Condensate has to leave a drip tray by a hose. The tray's wall is 1.5 mm stainless steel with a 16.2 mm hole, and the hose has a 16 mm bore and is held by a clamp. The hose runs level, away from the wall. The hole's centre is 25 mm above the room's floor, and the rack's underside is 21 mm above the centre. The tray's flange reaches 25 mm out from the wall over the hose, 19.5 mm above the centre. The tray's floor is 10.5 mm below the centre, and a leak probe is stuck to it. Flow is by gravity only, at most some 10 litres an hour. Someone will tug the hose when cleaning under the rack. Design the connection between wall and hose; we need 500 a year.

Gravity drives the flow, so the bore should be as wide as the hose allows. I choose 12 mm in a 16 mm barrel: 10 litres an hour then moves at only 0.025 m/s, and a 2 mm wall remains to take the clamp.

The piece is turned from stainless 304 bar and welded to the tray, so it can't work loose when the hose is pulled. A 1.5 mm spigot fills the hole and ends flush inside. The bore's lowest point is 6 mm below the centre, so 4.5 mm of water always stays on the tray's floor; even the bare hole would keep 2.4 mm. A leak probe on the floor would stand in it and always report a leak. I therefore ask the tray's designer to stick the probe to the tray's wall instead, with its poles 16.5 mm above the floor, level with the bore's top: there they stay dry until the hose is blocked or can't keep up. A collar, 20 mm across and 3 mm thick, stops against the wall's outside and gives the weld an edge.

The barrel has 22 mm of plain length for hose and clamp. Near the tip a barb rises to 17.4 mm, 0.7 mm a side, and holds the hose behind it. From there the tip tapers to 14.6 mm so that the hose starts easily.

The model, in CadQuery:

```python
"""Nipple, stood on end: z = 0 is the outside of the tray's wall, +z points into the tray and the hose goes on from -z."""

import cadquery as cq

SHEET = 1.5
HOSE_D = 16
NIPPLE_BORE = 12
NIPPLE_PROFILE = [(HOSE_D / 2, SHEET), (HOSE_D / 2, 0), (10, 0), (10, -3), (HOSE_D / 2, -3), (HOSE_D / 2, -25),
                  (HOSE_D / 2 + 0.7, -27), (HOSE_D / 2 + 0.7, -28), (HOSE_D / 2 - 0.7, -33)]
profile = NIPPLE_PROFILE
bore = NIPPLE_BORE

tube = (
    cq.Workplane("XZ")
    .polyline([(bore / 2, profile[0][1]), *profile, (bore / 2, profile[-1][1])])
    .close()
    .revolve(360, (0, 0, 0), (0, 1, 0))
)

result = tube
```
